- Keeps a removable spirit measure plugged into its holder. Staff undo it by hand every night, standing in front of the machine, and should not have to take it out, so that it isn't dropped.
- The holder's underside is the datum, z up. An M4 thread runs from z 0 to z 9 and opens into a socket.
- The measure's tang lies in the socket. From below it has a blind hole, 4.5 mm wide, from z 9.1 to z 10.5.
- The socket's walls carry the bottle and the push of a pour. This part sees only a tug on the measure.
- Sideways room below the holder: 13 mm towards the measure, 20 mm towards the rack. Downwards: 30 mm.
- Wet hands, spirits, washing-up water.
- Yearly quantity: 120.

Only a short catch is needed, and it should come free quickly. The tip enters the tang by 1.4 mm, which is two turns of M4. Backed out that far, the screw still fills the holder's whole 9 mm of thread, so it stays in place while the measure comes off.

The shank is 12.5 mm long with 11 mm of thread. The tip meets the end of the blind hole before the head reaches the holder, leaving 2 mm between them. A 0.5 mm chamfer helps the tip find its hole.

For the fingers there is a 9 mm disc, 3 mm thick, on a neck of 4.5 mm. The neck holds the disc well below the holder, where it can be gripped, and the disc stays inside the room on both sides. A 7 mm collar ends the head at the shank.

The disc's rim has a straight knurl of 0.8 mm pitch, 0.3 mm deep, over its full 3 mm, because a smooth rim is too slippery for wet hands. Pinched with 20 N, a smooth one takes 2 × 20 × 0.5 × 4.5 = 90 N mm from dry fingers, but at a wet friction of 0.2 only 36 N mm. Undoing a screw that was tightened dry takes roughly 60% of the 90, or 54 N mm. On the knurl's 45° flanks, wet skin grips with (1 + 0.2) / (1 − 0.2) = 1.5 times the pinch. Even if only a tenth of the pinch lands on them, the rim takes 2 × 20 × (0.9 × 0.2 + 0.1 × 1.5) × 4.5 = 59 N mm, which undoes a screw tightened to the 90. The knurl lets dry fingers tighten harder too: with (1 + 0.5) / (1 − 0.5) = 3 times the pinch on the flanks, 20 N gives 2 × 20 × (0.9 × 0.5 + 0.1 × 3) × 4.5 = 135 N mm, and undoing that takes 81, more than the 59. A screw that sees only a tug needs no more than the 90, so staff should tighten it with a light pinch, of about 13 N. After a dry pinch of 20 N, wet fingers must pinch with 20 × 81 / 59 = 27 N to free it.

Free-cutting brass turns easily from bar and runs smoothly in a metal thread. Nickel plating protects it from spirits.

The part in CadQuery (millimetres):

```python
"""Lock screw, tip up. Its z 0 is the head's face at the shank, 2 mm below the holder's underside when the screw is tight."""

import cadquery as cq

LOCK_L = 12.5
KNURL_TEETH, KNURL_DEPTH = 35, 0.3  # 0.8 pitch


def half_section(*points):
    """The (radius, height) outline of a round piece."""
    return cq.Workplane("XZ").polyline(points).close()


def lock_screw_profile():
    return [(4.1, -12), (4.5, -11.6), (4.5, -9), (2.25, -9), (2.25, -4), (3.5, -4), (3.5, 0), (2, 0), (2, LOCK_L - 0.5), (1.5, LOCK_L)]


profile = lock_screw_profile()
screw = half_section((0, profile[0][1]), *profile, (0, LOCK_L)).revolve(360, (0, 0, 0), (0, 1, 0))

# straight knurl on the disc's rim, for wet fingers
groove = cq.Workplane("XY").polyline([(0, 0), (0.4, -0.4), (0.4, 0.4)]).close().extrude(profile[2][1] - profile[0][1])
knurl = (
    cq.Workplane("XY", origin=(0, 0, profile[0][1]))
    .polarArray(profile[1][0] - KNURL_DEPTH, 180 / KNURL_TEETH, 360, KNURL_TEETH)
    .eachpoint(lambda loc: groove.val().moved(loc), True)
)

result = screw.cut(knurl)
```
